- Covers the back of a robot hand, where the fingers are screwed on, so that straps and film don't catch on the screws.
- Datum: the hand's flat back, at its middle; x out of the hand, y across, z towards the wrist.
- The back is 62 wide and ends at z 16. M3 threads, 6 deep, lie at y ±18, z 7.
- Eight screw heads, 3.8 in diameter and 2 high, stand on it at y ±3.1 and ±27.9, z −16 and −7.
- Two fingers pivot at x −10, z −42. With their pads they reach 11.5 to each side of their centre line, and they fold back to 10° past square with the hand.
- Load: knocks against bins.
- 20 a year.

The fingers decide the lower edge. Folded fully back, their pads come up to about z −28 beside the cover, so it ends at z −26 and its outer edges are chamfered by 3.5 mm.

It is a block 62 × 42 × 8 mm. At twenty a year a mould doesn't pay, so it is printed in PA12, which takes knocks without denting. Eight pockets, 4.2 mm wide and 2.3 deep, clear the screw heads and let the cover lie flat on the hand.

Two countersunk M3 screws hold it, with their heads 0.6 mm below the surface, so nothing stands out to catch film. Printing needs no draft, so the sides stay square and flush with the hand.

The part in OpenSCAD (millimetres):

```openscad
// Hand back.

$fn = 96;

CLEAR = 3.4;  // for an M3 screw
SUNK_HEAD = 2.24;  // of the thread's diameter
PALM_TOP = 16;
PALM_W = 62;
HAND_BACK_T = 8;
FINGER_Y = 15.5;
KNUCKLE_Z = -42;
CORNER_R = 5;
EDGE = 3.5;  // chamfer around the outer face
BACK_SCREWS = [[-18, 7], [18, 7]];
eps = 0.01;

// The plate's outline, drawn in by inset
module outline(inset = 0) {
    bottom = KNUCKLE_Z + 16;
    offset(r = CORNER_R - inset)
        translate([-PALM_W / 2 + CORNER_R, bottom + CORNER_R])
            square([PALM_W - 2 * CORNER_R, PALM_TOP - bottom - 2 * CORNER_R]);
}

module plate() {
    hull() {
        linear_extrude(HAND_BACK_T - EDGE) outline();
        linear_extrude(HAND_BACK_T) outline(EDGE);
    }
}

// For a countersunk screw: the origin is the top of its head.
module sunk(d, depth, above = 0) {
    top = SUNK_HEAD * d;
    rotate_extrude()
        polygon([
            [0, above],
            [top / 2 + above, above],
            [CLEAR / 2, -(top - CLEAR) / 2],
            [CLEAR / 2, -depth],
            [0, -depth]
        ]);
}

module base_screws(d, depth) {
    for (y = [-12.4, 12.4], z = [26, 35])
        translate([y, z, -eps])
            cylinder(d = d, h = depth + eps);
}

// Drawn flat, in y and z, then stood up with its thickness along x
rotate([90, 0, 90])
    difference() {
        plate();
        for (p = BACK_SCREWS)
            translate([p[0], p[1], HAND_BACK_T - 0.6])
                sunk(3, HAND_BACK_T, 1);
        for (way = [-1, 1])  // room for the heads of the fingers' screws
            translate([way * FINGER_Y, KNUCKLE_Z, 0])
                base_screws(4.2, 2.3);
    }
```
